In the rear chuck of a tube cutting machine, four jaws slide on this rotating plate. Sizes are in mm, from the axis and the plate's front.

- Slides, at right angles: 39.9 wide, 19.9 high, reaching from 17 to 91 outside the gripped surface. A boss 16 wide, from 44 to 80, leads back to the racks.
- The gripped radius runs from 8.5 to 113. The plate must stop the slides at both ends.
- Four keepers cover the slides' shoulders, each with M6 screws at (40, 40), (175, 34) and (34, 175).
- Four posts bear 35 behind the front, at ±63.05 both ways, with spigots 20 x 4 and M10 screws from the front.
- A pinion's 12 mm journal ends in the centre.
- Grip 1,560 N a jaw; torque 510 N m.
- A dust drawer's floor lies 233 below the axis.
- The plate is hoisted into place.
- 200 a year.

The open jaws set the diameter: the slides then reach 113 + 91 = 204 mm, so a 410 mm disc just keeps them inside its rim.

Of the 35 mm thickness, 20 mm go into two crossed slots, 40 mm wide, which guide the slides. The 15 mm floor holds the four sectors together.

- **Stops:** each boss runs in a window 18 mm wide, from 52.5 to 193 mm off the axis. These are the boss's ends at the least and the greatest grip, so the window ends stop the jaw and no extra part is needed.
- **Post seats:** 4.5 mm deep for 4 mm spigots, so the posts bear on their shoulders. The M10 heads are sunk under the keepers.
- **Making:** the disc is turned from C45, then milled. Four 9 mm holes bolt it down on the mill, which leaves rim and slots free for the cutter.
- **Lifting:** it weighs about 30 kg, so the rim has an M12 thread for an eye bolt. The bolt must come out before the chuck turns: it stands about 53 mm off the rim, so it would sweep a radius of 205 + 53 = 258 mm and strike the dust drawer, whose floor is at 233 mm. The fitter reads this on the plate itself: "EYE BOLT OUT BEFORE TURNING" is stamped into the rim beside the thread. The 4 mm letters start 20 mm from the thread's middle, so the bolt's 30 mm collar doesn't hide them.

The model, in CadQuery:

```python
"""Rear faceplate. Its front is at z = -8; z = 0 is the outer face of the keepers, which are 8 thick."""

import math
import cadquery as cq


def turned(x, y, angle):
    c, s = math.cos(math.radians(angle)), math.sin(math.radians(angle))
    return (x * c - y * s, x * s + y * c)


TUBE_D = 220
TUBE_LEAST = 20
PITCH = {6: 1, 12: 1.75}
CLEARANCE = {8: 9, 10: 11}
COUNTERBORE = {10: 18}
GRIP_R, JAW_RANGE = TUBE_D / 2, ((TUBE_LEAST - TUBE_D) / 2 - 1.5, 3)  # the jaws close to 17 and open to 226
KEEPER_T = 8
FACE_BACK = -43
SLOT_FLOOR = -28
SLIDE_PLAY = 0.05
JAW_MODULE = 2
SPACER_D = 30
EYE_Z = (FACE_BACK - KEEPER_T) / 2  # the eye bolt's thread, in the middle of the plate's thickness
REAR_D = 410
REAR_SLOT = 40
REAR_BOSS_X = (44, 80)
REAR_BOSS_W = 16
REAR_BOSS_R = 7
REAR_WINDOW = [GRIP_R + travel + end for travel, end in zip(JAW_RANGE, REAR_BOSS_X)]
REAR_EYE_D, REAR_EYE_LENGTH, REAR_EYE_TURN = 12, 20, 45
CENTRE_TEETH = 32
CENTRE_R = JAW_MODULE * CENTRE_TEETH / 2
RACK_BACK = CENTRE_R + 16
REAR_POSTS = 2 * (RACK_BACK + SLIDE_PLAY) + SPACER_D  # side of their square
POST_SPIGOT, POST_SEAT = (20, 4), 4.5  # the posts' spigots, and the depth of their seats
REAR_POST_SCREW_D, REAR_POST_SCREW_Z = 10, FACE_BACK + 23
SLOT_BRUSH_T = 0.8
REAR_KEEPER_SCREW_D, REAR_KEEPER_SCREW_LENGTH = 6, 20
REAR_KEEPER_SCREWS = [(40, 40, SLOT_BRUSH_T), (175, 34, 0), (34, 175, 0)]
PILOT_D = 12

plate = (
    cq.Workplane("XY", origin=(0, 0, FACE_BACK))
    .circle(REAR_D / 2)
    .extrude(-KEEPER_T - FACE_BACK)
    .faces(">Z")
    .workplane()
    .hole(PILOT_D)
    .polarArray(240 / 2, 45, 360, 4)
    .hole(CLEARANCE[8])  # it is bolted down here to be milled
    .rarray(REAR_POSTS, REAR_POSTS, 2, 2)
    .cboreHole(
        CLEARANCE[REAR_POST_SCREW_D],
        COUNTERBORE[REAR_POST_SCREW_D],
        -KEEPER_T - REAR_POST_SCREW_Z,
    )
)

# tapped holes, to three pitches past the screws' tips
for x, y, z in REAR_KEEPER_SCREWS:
    depth = REAR_KEEPER_SCREW_LENGTH + 3 * PITCH[REAR_KEEPER_SCREW_D] - z - KEEPER_T
    plate = plate.pushPoints([turned(x, y, 90 * k) for k in range(4)]).hole(REAR_KEEPER_SCREW_D, depth)

plate = (
    plate.faces("<Z")
    .workplane()
    .rarray(REAR_POSTS, REAR_POSTS, 2, 2)
    .hole(POST_SPIGOT[0], POST_SEAT)
)

# jaw slots
slot = cq.Workplane("XY", origin=(0, 0, SLOT_FLOOR)).box(
    REAR_D + 10, REAR_SLOT, -SLOT_FLOOR, centered=(True, True, False)
)
plate = plate.cut(slot).cut(slot.rotate((0, 0, 0), (0, 0, 1), 90))

# the ends of these windows stop the slides
window = (
    cq.Workplane("XY", origin=(sum(REAR_WINDOW) / 2, 0, FACE_BACK))
    .box(REAR_WINDOW[1] - REAR_WINDOW[0], REAR_BOSS_W + 2, -FACE_BACK, centered=(True, True, False))
    .edges("|Z")
    .fillet(REAR_BOSS_R)
)
for k in range(4):
    plate = plate.cut(window.rotate((0, 0, 0), (0, 0, 1), 90 * k))

# for the eye bolt; "EYE BOLT OUT BEFORE TURNING" is stamped into the rim beside it, in letters 4 high
rim_eye = (
    cq.Workplane("YZ", origin=(REAR_D / 2, 0, EYE_Z))
    .circle(REAR_EYE_D / 2)
    .extrude(-(REAR_EYE_LENGTH + 3 * PITCH[REAR_EYE_D]))
    .rotate((0, 0, 0), (0, 0, 1), REAR_EYE_TURN)
)

result = plate.cut(rim_eye)
```
